We need 5,000 collars a year for a solvent bottle cap: the collar is turned by hand at 2 N m to clamp a PTFE insert onto the glass rim with about 350 N, and spins freely round that insert when loose. Measured from the top face of the insert's 34 mm flange, the insert has a neck 29.15 mm across and 2.4 mm long above, then a 30 mm lip with a 0.5 mm chamfer on its top edge, over which the collar is pressed once and must stay; the glass rim lies 3.8 mm below that face and the bottle's shoulder 27.8 mm below. The bottle has a GPI 38-430 neck (cap thread 37.6 x 4.23 mm, right hand, one start), neighbouring bottles leave 50 mm across, and the collar meets solvent splashes and, only when loose, 121 °C steam.

The collar must grip a neck, turn round an insert and snap over its lip. PP stands the steam and the splashes, stretches without cracking, and can be injection moulded with its thread at this volume.

The top wall is 2 mm thick, leaving 0.4 mm of play on the 2.4 mm neck. Its 29.4 mm hole clears the neck by 0.25 mm and catches the lip by 0.3 mm a side. A 15° cone below opens the hole to 30.1 mm, so the lip enters before it has to spread the wall.

The skirt ends 25 mm below the ceiling, 2.8 mm short of the shoulder, so the rim takes the whole clamp force. A conical mouth, 39 mm wide, leads onto the thread.

Ten lobes give grip within 45.5 mm. The outside has 0.75° of draft, and the flutes widen toward the top so the mould can open. Ten notches in the rim let the stripper plate hold the collar while the threaded core unscrews.

The model, in FreeCAD:

```python
"""Collar. Its origin is the middle of its open end, with Z up; the top face of the insert's flange bears on the ceiling, at ceiling_z."""

from math import cos, radians, sin, tan
import FreeCAD as App
import Part
from FreeCAD import Vector

band_d, band_h = 45.5, 4
collar_h = 27
grip_d = 45.2  # over the lobes, where they leave the band
draft = 0.75
lobes, lobe_angle = 10, 11.5  # the angle that one lobe's round land spans
groove_r, groove_w = 21.3, 1.7  # floor of the groove at each flute's root
groove_depth, groove_fillet = 0.4, 0.5
top_radius = 0.3
top_wall = 2  # gives way to the lip as it snaps through, and is the spring that keeps the seal loaded
ceiling_z = collar_h - top_wall
ceiling_radius = 1.5
cap_thread_d = 37.6
mouth_d, mouth_h = 39, 8  # conical lead-in below the thread
hole_d = 29.4  # the lip overlaps it by 0.3 a side and stretches it by 1.5% on its way through
ramp_h, ramp_angle = 1.3, 15  # spreads the hole as the lip snaps through
notch_w, notch_l, notch_h, notch_draft = 1.5, 3, 1.5, 5  # in the rim; the mould holds the collar by them while its core unscrews


def outline(points, radii, grow=0, z=0):
    """Wire round a counter-clockwise polygon, offset outwards by grow; radii maps a corner's index to its radius."""
    points = [Vector(x, y, 0) for x, y in points]
    corners = []
    for i, point in enumerate(points):
        before = (point - points[i - 1]).normalize()
        after = (points[(i + 1) % len(points)] - point).normalize()
        normals = Vector(before.y + after.y, -before.x - after.x, 0)
        miter = normals * (1 / (1 + before.dot(after)))
        corner = point + miter * grow + Vector(0, 0, z)
        if i in radii:
            radius = radii[i] + grow
            reach = radius * tan(before.getAngle(after) / 2)
            middle = corner - miter * radius + normals.normalize() * radius
            corners.append((corner - before * reach, middle, corner + after * reach))
        else:
            corners.append((corner, None, corner))
    edges = []
    for i, (start, middle, end) in enumerate(corners):
        if middle is not None:
            edges.append(Part.Arc(start, middle, end).toShape())
        edges.append(Part.makeLine(end, corners[(i + 1) % len(corners)][0]))
    return Part.Wire(edges)


def tapered(points, radii, height, grow):
    """Prism on the XY plane whose outline has grown by grow at its top."""
    return Part.makeLoft([outline(points, radii), outline(points, radii, grow, height)], True, True)


def polar(shape):
    """One copy of the shape for each lobe."""
    return [shape.rotated(Vector(0, 0, 0), Vector(0, 0, 1), i * 360 / lobes) for i in range(lobes)]


land_x, land_y = (grip_d / 2 * f(radians(180 / lobes - lobe_angle / 2)) for f in (cos, sin))
half_flute = [(groove_r, groove_w / 2), (groove_r + groove_depth, groove_w / 2 + groove_depth), (land_x, land_y), (band_d, land_y)]
grip_h = collar_h - band_h
grip_taper = grip_h * tan(radians(draft))
flute = tapered([(x, -y) for x, y in half_flute] + half_flute[::-1],
                {0: groove_fillet, 7: groove_fillet}, grip_h, grip_taper)
flute.translate(Vector(0, 0, band_h))

band = Part.makeCone(band_d / 2, band_d / 2 - band_h * tan(radians(draft)), band_h)
grip = Part.makeCone(grip_d / 2, grip_d / 2 - grip_taper, grip_h, Vector(0, 0, band_h))
collar = band.fuse(grip.cut(polar(flute))).removeSplitter()
collar = collar.makeFillet(top_radius, [e for e in collar.Edges if e.CenterOfMass.z > collar_h - 0.01])

notch = tapered([(-notch_w / 2, -notch_l / 2), (notch_w / 2, -notch_l / 2), (notch_w / 2, notch_l / 2), (-notch_w / 2, notch_l / 2)],
                {i: notch_w / 4 for i in range(4)}, notch_h, -notch_h * tan(radians(notch_draft)))
notch.translate(Vector((band_d + mouth_d) / 4, 0, 0))
collar = collar.cut(polar(notch))

room = Part.Face(outline([(0, 0), (mouth_d / 2, 0), (cap_thread_d / 2, mouth_h), (cap_thread_d / 2, ceiling_z),
                          (hole_d / 2 + ramp_h * tan(radians(ramp_angle)), ceiling_z), (hole_d / 2, ceiling_z + ramp_h),
                          (hole_d / 2, collar_h), (0, collar_h)], {3: ceiling_radius}))
room.rotate(Vector(0, 0, 0), Vector(1, 0, 0), 90)
collar = collar.cut(room.revolve(Vector(0, 0, 0), Vector(0, 0, 1), 360))

result = collar.removeSplitter()
Part.show(result)
```
